This piece turns a drive shaft's rotation into the push on a roller, in a unit that swings an arm between two stations. 300 a year. Datum: shaft axis, z = 0 on the shaft's front spacer.

1. Shaft: 8 mm, with a 2 x 2 x 8 mm key centred at z = 7. A 12.5 mm washer clamps the piece from the front; the shaft ends at z = 13.1.
2. Driven roller: 10 mm in diameter, 4 mm wide, at z = 9.5 to 13.5. It moves between 18.5 and 38.8 mm from the axis.
3. A second 10 mm roller on the same pin must pass through to the rear at assembly.
4. Behind z = 9, only 17 mm across is free around the shaft.
5. At the end of travel a wall stands 47.7 mm from the axis, square to a line 10.4 degrees off the roller's direction.
6. Torque 0.85 N m at most, force on the roller 46 N, reversing; greased.

The second roller must pass through, so the driven one runs in a closed slot 10.06 mm wide, not in a blind groove. The slot's end centres lie 17.5 and 39.5 mm from the shaft, which leaves 1.0 and 0.7 mm beyond the roller's travel.

The blade is 4 mm thick and 17 mm wide, with 3.5 mm beside the slot. Its round end clears the wall by 0.3 mm, so it can hardly be wider. A 14 mm hub reaches back to the spacer and gives the key its full length. At 0.85 N m the key carries 0.85 / 0.004 = 212 N on about 4.8 mm² of hub flank, or 44 MPa.

The roller rubs and reverses in the slot, so the lever is milled from 16MnCr5, and the slot is case-hardened and ground. The front edge of the slot has a 0.4 mm chamfer to find the rollers. The keyway is broached and the piece blackened.

The part in OpenSCAD (millimetres):

```openscad
// Lever. Origin on the shaft axis, X along the slot, Z toward the front. The front spacer's face, z = 0 in the brief, is at z = 14 here.

$fn = 96;
eps = 0.01;

LEAD_IN = 0.3;
ROOT_R = 0.5;  // in the inside corners of hardened pieces
SHAFT_BEARING = [8, 16, 5, 10.6];  // 688
PILOT = 2;  // the shaft's rear bearing starts so far behind z = 0
SHAFT_SPACER_L = 3;
SHAFT_SEAT = 2 * SHAFT_BEARING[2] + SHAFT_SPACER_L - PILOT;  // front of the shaft's two bearings, where the front spacer begins
KEY_W = 2;
KEYWAY_DEPTH = 1;
LEVER_Z = 23.6;
LEVER_T = 4;
LEVER_W = 17;
LEVER_HUB_D = 14;
LEVER_SLOT = [17.5, 39.5];
LEVER_SLOT_W = 10.06;
LEVER_BORE = SHAFT_BEARING[0];
LEVER_FOOT = SHAFT_SEAT + SHAFT_SPACER_L;
LEVER_TOP = LEVER_Z + LEVER_T;
LEVER_LEAD_IN = 0.4;

// A slot along X between two centres, d1 wide at the bottom and d2 at the top.
module slot(ends, d1, d2, h) {
    hull()
        for (x = ends)
            translate([x, 0, 0])
                cylinder(h = h, d1 = d1, d2 = d2);
}

// The hub, with a fillet where it meets the underside of the plate.
module hub() {
    r = LEVER_HUB_D / 2;
    rotate_extrude()
        polygon([
            [0, LEVER_FOOT],
            [r, LEVER_FOOT],
            for (i = [0 : 24])
                let (a = 180 - i * 90 / 24)
                [r + ROOT_R + ROOT_R * cos(a), LEVER_Z - ROOT_R + ROOT_R * sin(a)],
            [r + ROOT_R, LEVER_Z + eps],
            [0, LEVER_Z + eps]
        ]);
}

module lever() {
    difference() {
        union() {
            translate([0, 0, LEVER_Z])
                slot([0, LEVER_SLOT[1]], LEVER_W, LEVER_W, LEVER_T);
            hub();
        }

        // slot and its lead-in
        translate([0, 0, LEVER_Z - eps])
            slot(LEVER_SLOT, LEVER_SLOT_W, LEVER_SLOT_W, LEVER_T + 2 * eps);
        translate([0, 0, LEVER_TOP - LEVER_LEAD_IN])
            slot(LEVER_SLOT, LEVER_SLOT_W, LEVER_SLOT_W + 2 * (LEVER_LEAD_IN + eps), LEVER_LEAD_IN + eps);

        // keyway
        translate([0, -KEY_W / 2, LEVER_FOOT - eps])
            cube([SHAFT_BEARING[0] / 2 + KEYWAY_DEPTH, KEY_W, LEVER_TOP - LEVER_FOOT + 2 * eps]);

        // bore and its lead-in
        translate([0, 0, LEVER_FOOT - eps]) {
            cylinder(h = LEVER_TOP - LEVER_FOOT + 2 * eps, d = LEVER_BORE);
            cylinder(h = LEAD_IN + eps, d1 = LEVER_BORE + 2 * (LEAD_IN + eps), d2 = LEVER_BORE);
        }
    }
}

lever();
```
